- Fixes a small gearmotor in the wall of a tracked toy robot, with its gearbox reaching up to the hollow drive wheel, and keeps dirt out of the open gears.
- Datum: the motor's axis at the wall's outer face; distances outward.
- Wall: 3 mm thick. Opening 15 mm wide, from 6.5 mm above the axis to 10.8 mm below. M2 nuts 11.3 mm either side.
- Gearmotor: gearbox 12 × 10 mm, face 3 mm outward, boss 4 mm across, two M1.6 threads 9 mm apart.
- Wheel: hollow of 10.8 mm radius that opens 5 mm outward, hub end 6.3 mm outward. Turning lugs between 11.1 and 14 mm radius end 2.6 mm outward.
- Loads: 0.078 N m of peak torque, about 5 N across the shaft, and 100 N inward once, when the wheel is pushed on.
- Made at 2,000 a year.

A thin-walled cup with a flange, 2,000 times a year, suits injection moulding in ABS with one simple tool parted at the flange.

The cup has 1.3 mm walls round a 12.2 × 10.2 mm pocket and a 1.2 mm face. It ends 4.2 mm outward. With 1.3 mm screw heads on it, 0.8 mm remains to the wheel's hub. Its corners reach 9.2 mm from the axis, well inside the lugs. Inward it runs 5 mm, through the wall and 2 mm beyond, so the pocket itself resists the motor's twist.

The flange is 29 mm across and covers the whole opening, whose lower corners lie at most 13.2 mm out. At 2 mm thick it passes 0.6 mm under the turning lugs. The wall screws lie in the lugs' path, so they are countersunk. Peak torque puts only 78 / 22.6 = 3.5 N on each.

Flange sides have 1° of draft, cup and pocket 0.6°.

The part in build123d (millimetres):

```python
"""Motor holder. A cup that shuts in the open gear train, with a flange that is screwed to the outside of the wall."""

from build123d import *

BOTH = (1, -1)
BODY_W = 60
PLAY = 0.2  # of the gearbox in its pocket, both sides together
M16_HOLE = 1.8
M2_HOLE = 2.2
WALL_OUT = BODY_W / 2
DRAFT, CORE_DRAFT, ROOT_R = 1, 0.6, 0.4
MOTOR_X = 33
MOTOR_W = 12
MOTOR_H = 10
BUSH_D = 4
MOTOR_HOLES = 9
CUP_WALL, CUP_FACE, CUP_R, SPIGOT_L = 1.3, 1.2, 1.5, 5
FLANGE_D, FLANGE_T = 29, 2
CUP = (MOTOR_W + PLAY + 2 * CUP_WALL, MOTOR_H + PLAY + 2 * CUP_WALL)
HOLDER_SCREWS = [(way * 11.3, 0) for way in BOTH]
SUNK_HEAD = {2: 4.48, 2.5: 5.6}
SEAT_Z = MOTOR_X - WALL_OUT

with BuildPart() as holder:
    with BuildSketch():
        Circle(FLANGE_D / 2)
    extrude(amount=FLANGE_T, taper=DRAFT)
    for length in (SEAT_Z + CUP_FACE, -SPIGOT_L):
        with BuildSketch():
            RectangleRounded(*CUP, CUP_R)
        extrude(amount=length, taper=CORE_DRAFT)
    fillet(holder.faces().filter_by(Plane.XY).sort_by(Axis.Z)[-2].inner_wires()[0].edges(), ROOT_R)
    with BuildSketch(Plane.XY.offset(SEAT_Z)):
        RectangleRounded(MOTOR_W + PLAY, MOTOR_H + PLAY, 0.5)
    extrude(amount=-SEAT_Z - SPIGOT_L, taper=-CORE_DRAFT, mode=Mode.SUBTRACT)
    Hole((BUSH_D + PLAY / 2) / 2)
    with GridLocations(MOTOR_HOLES, 0, 2, 1):
        Hole(M16_HOLE / 2)
    with Locations(*[(x, y, FLANGE_T) for x, y in HOLDER_SCREWS]):
        CounterSinkHole(M2_HOLE / 2, SUNK_HEAD[2] / 2, counter_sink_angle=90)

result = holder.part
```
